A lifting chain passes over a wheel on the head of a hydraulic ram. Design that wheel; 300 are needed a year. Sizes are from its axis and its middle plane.

- Chain: BL444 leaf chain, 12.07 deep and about 20 wide. Its two runs hang 54 either side of the axis, measured to the chain's centre line.
- Load on the axis: 10.6 kN at the rated load, 13.4 kN at the pump's relief pressure.
- Motion: a little over two turns per lift, slowly, back and forth.
- It turns on two 6205 ball bearings (52 outside, 15 wide) side by side, centred on the middle plane.
- It stands in a fork with a 40 mm gap, whose floor is 63 from the axis.
- The chain must not climb off if it goes slack for a moment.
- Indoors, with chain oil about.

Chain plates roll on the tread under load, so I choose C45, turned from bar and zinc plated. Tread and bearing seat are cut in one chucking, so they run true to each other.

The tread is 96 mm across: 48 plus half the chain's depth puts its centre line at 54. It is 24 mm wide, about 2 mm more than the chain at each side. Flanges 10 mm high cover most of the chain's depth and end at 116 mm diameter, 5 mm clear of the fork's floor. The whole width of 38 mm leaves 1 mm at each side.

The wheel turns slowly, so the bearings' static rating counts: 2 x 7.8 kN against 13.4. Their outer rings turn under the load, so the 52 mm seat is N7, a press fit. A shoulder with a 46 mm bore stops them at one end, and a groove for a 52 mm circlip at the other.

The model, in FreeCAD:

```python
"""Sheave."""

import FreeCAD as App
import Part
from FreeCAD import Vector


def turned(profile):
    """Half section (radius, z), to revolve about z."""
    points = [Vector(r, 0, z) for r, z in profile]
    return Part.Face(Part.makePolygon(points + points[:1]))


B6205 = (25, 52, 15, 33.6)
SHEAVE_D, TREAD_D, SHEAVE_W, TREAD_W = 116, 96, 38, 24
SHEAVE_SEAT = B6205[1] - 0.012  # N7
SHEAVE_PROFILE = [(23, -SHEAVE_W / 2), (SHEAVE_D / 2 - 1, -SHEAVE_W / 2), (SHEAVE_D / 2, 1 - SHEAVE_W / 2), (SHEAVE_D / 2, -TREAD_W / 2), (TREAD_D / 2, -TREAD_W / 2), (TREAD_D / 2, TREAD_W / 2),
                  (SHEAVE_D / 2, TREAD_W / 2), (SHEAVE_D / 2, SHEAVE_W / 2 - 1), (SHEAVE_D / 2 - 1, SHEAVE_W / 2), (SHEAVE_SEAT / 2 + 0.5, SHEAVE_W / 2), (SHEAVE_SEAT / 2, SHEAVE_W / 2 - 0.5),
                  (SHEAVE_SEAT / 2, B6205[2] + 2.15), (27.5, B6205[2] + 2.15), (27.5, B6205[2]), (SHEAVE_SEAT / 2, B6205[2]), (SHEAVE_SEAT / 2, -B6205[2]), (23, -B6205[2])]  # DIN 472 groove


def make_sheave():
    return turned(SHEAVE_PROFILE).revolve(Vector(0, 0, 0), Vector(0, 0, 1), 360)


result = make_sheave()
Part.show(result)
```
